This is the insulating body of a nine-way screw terminal block on a power supply's circuit board. It carries mains and 24 V: from the right, seen from the front, the ways are live, neutral, earth, three minus and three plus, so the earth parts the two.

Measure from each way's screw axis and from the board's top; ways are 9.5 apart.

- Contact: a plate 7.8 wide and 1.21 thick, underside at height 6.5, from 6.25 in front of the axis to 4.2 behind.
- Its leg, 3.4 x 1.21, runs down through a 4.6 x 1.6 hole in the board, centred 6.7 behind the axis. A 7.8 wide tang drops 5.6 at the plate's front edge. Both have 0.15 barbs and must be gripped.
- Under the plate is a threaded collar, 5.2 across and 1.3 deep. The M4 screw's tip reaches down to height 1.7.
- Square washers of 7.6 must not turn; lugs up to 8 wide enter from the front.
- A screwdriver pushes down with 80 N.
- The cabinet guards the open terminals. A clip-on cover can be added; it needs a step at each end of the block, 86.8 across the two, from 2.7 behind the axis to the back and from height 12.3 up.
- The underside sees wave soldering, and flux gas must escape.
- Volume: 100,000 a year.

Mains voltage, soldering heat and a hard push point to a flame-retardant, glass-filled PBT. I mould it in a plain two-plate tool, so every feature must draw straight up or down.

The body is 88.2 x 17.5 x 13.8. Bays 8.2 wide at the deck take an 8 mm lug and stop a 7.6 square washer from turning; that leaves barriers of 1.3. The front is open for wires, and the barriers' front top corners are rounded at 3.

The deck is 1.6 thick, with a 6.4 x 8.4 window for collar and screw. The contact rests on ledges 0.7 wide each side. Below, the body is cored out to keep walls even and give the screw's tip room. A sleeve with walls of about 0.9 or more is left round each leg.

Leg and tang slots are 0.04 narrower than the metal, so the barbs bite at both ends of the contact. Draft is 0.6° on the outside, bays, pockets and sleeves; the slots, windows and small recesses are straight. Notches of 2 x 0.6 under the front edge let flux gas out of the pockets. A sleeve that stood flat on the board would cover its leg's 4.6 x 1.6 hole and shut the gas in, so each sleeve's foot is raised 0.6 off the board across its full width, from its front face back to the middle of the leg's slot. That opens the 0.6 gaps at the leg's two ends into the pocket; the gap in front of the leg is only 0.2, and a leg that sits forward closes it.

The model, in FreeCAD:

```python
"""Terminal body.

x = 0 is the middle way's axis, y = 0 the foot of the front face and z = 0 the board's top.
The screw axes stand at y = 7.3, and +y is toward the back.
"""

import math

import FreeCAD as App
import Part
from FreeCAD import Vector

SIDES = (-1, 1)
DRAFT = 0.6
WAYS = 9
PITCH = 9.5
BLOCK_W, BLOCK_D, BLOCK_H, BLOCK_NOSE_R = 88.2, 17.5, 13.8, 3
DECK_H, DECK_T, BARRIER, BLOCK_WALL = 6.5, 1.6, 1.3, 1.6
COVER_SEAT, VENT_NOTCH = (0.7, 7.5, 1.5), (2, 0.6)
BAYS = [(WAYS // 2 - i) * PITCH for i in range(WAYS)]
SCREW_Y = 7.3
CONTACT_T = 1.21
CONTACT_W = 7.8
CONTACT_FRONT = 6.25
LEG_W = 3.4
LEG_Y = 6.7
LEG_GRIP = 0.04
TANG_SEAT = 3.4
DECK_WINDOW, LEG_SLEEVE = (6.4, 8.4, 0.8), (5.4, 10, 0.8)


def rounded_rectangle(width, depth, radius, y, z=0):
    """Wire centred on x = 0, with its front side at y."""
    x = width / 2 - radius
    front, back = y + radius, y + depth - radius
    corners = [(x, front, 270), (x, back, 0), (-x, back, 90), (-x, front, 180)]
    arcs = [Part.makeCircle(radius, Vector(cx, cy, z), Vector(0, 0, 1), a, a + 90) for cx, cy, a in corners]
    edges = []
    for i, arc in enumerate(arcs):
        following = arcs[(i + 1) % len(arcs)]
        edges += [arc, Part.makeLine(arc.Vertexes[-1].Point, following.Vertexes[0].Point)]
    return Part.Wire(edges)


def drafted(width, depth, radius, y, z, height, taper):
    """Rounded block that narrows upwards, or widens if taper is negative."""
    d = height * math.tan(math.radians(taper))
    bottom = rounded_rectangle(width, depth, radius, y, z)
    top = rounded_rectangle(width - 2 * d, depth - 2 * d, radius - d, y + d, z + height)
    return Part.makeLoft([bottom, top], True, True)


def box(width, depth, height, y, z):
    """Box centred on x = 0, with its low sides at y and z."""
    return Part.makeBox(width, depth, height, Vector(-width / 2, y, z))


# the wedge narrows along y, so it is stood up to narrow along z
inset = BLOCK_H * math.tan(math.radians(DRAFT))
body = Part.makeWedge(
    -BLOCK_W / 2, 0, -BLOCK_D, -BLOCK_D + inset, -BLOCK_W / 2 + inset,
    BLOCK_W / 2, BLOCK_H, 0, -inset, BLOCK_W / 2 - inset,
).rotated(Vector(0, 0, 0), Vector(1, 0, 0), 90)
nose = [e for e in body.Edges if e.CenterOfMass.z > BLOCK_H - 0.01 and e.CenterOfMass.y < 1]
body = body.makeFillet(BLOCK_NOSE_R, nose)

seats = [  # seats for a clip-on cover
    box(2 * COVER_SEAT[0], 2 * COVER_SEAT[1], COVER_SEAT[2], BLOCK_D - COVER_SEAT[1], BLOCK_H - COVER_SEAT[2])
    .translated(Vector(s * BLOCK_W / 2, 0, 0))
    for s in SIDES
]
body = body.cut(seats)

# bays
bay = drafted(PITCH - BARRIER, BLOCK_D, 0.4, -BLOCK_WALL, DECK_H, BLOCK_H, -DRAFT)

# a pocket for each screw's tip
pocket_h = DECK_H - DECK_T
pocket = drafted(PITCH - BARRIER, BLOCK_D - BLOCK_WALL - TANG_SEAT, 0.8, TANG_SEAT, 0, pocket_h, DRAFT)
sleeve = drafted(*LEG_SLEEVE, BLOCK_D - LEG_SLEEVE[1] / 2, 0, pocket_h, -DRAFT)
# the front of its foot is raised, to let flux gas out of the leg's hole
sleeve = sleeve.cut(box(PITCH, SCREW_Y + LEG_Y, VENT_NOTCH[1], 0, 0))
pocket = pocket.cut(sleeve)

# the contact lies on a ledge, and slots grip its leg and tang
window = Part.Face(rounded_rectangle(*DECK_WINDOW, SCREW_Y - DECK_WINDOW[1] / 2)).extrude(Vector(0, 0, DECK_H))
leg_slot = box(LEG_W - LEG_GRIP, CONTACT_T, DECK_H, SCREW_Y + LEG_Y - CONTACT_T / 2, 0)
tang_slot = box(CONTACT_W - LEG_GRIP, TANG_SEAT, DECK_H, SCREW_Y - CONTACT_FRONT, 0)

# room for the contact's bend
bend_d = 3.5 * CONTACT_T
bend = box(LEG_W + 0.4, bend_d, DECK_T, SCREW_Y + LEG_Y - CONTACT_T - bend_d / 2, DECK_H - DECK_T)

# flux vents
vent = box(VENT_NOTCH[0], 3 * BLOCK_WALL, VENT_NOTCH[1], -1.5 * BLOCK_WALL, 0)

for tool in (bay, pocket, window, leg_slot, tang_slot, bend, vent):
    body = body.cut([tool.translated(Vector(x, 0, 0)) for x in BAYS])

result = body.removeSplitter()
Part.show(result)
```
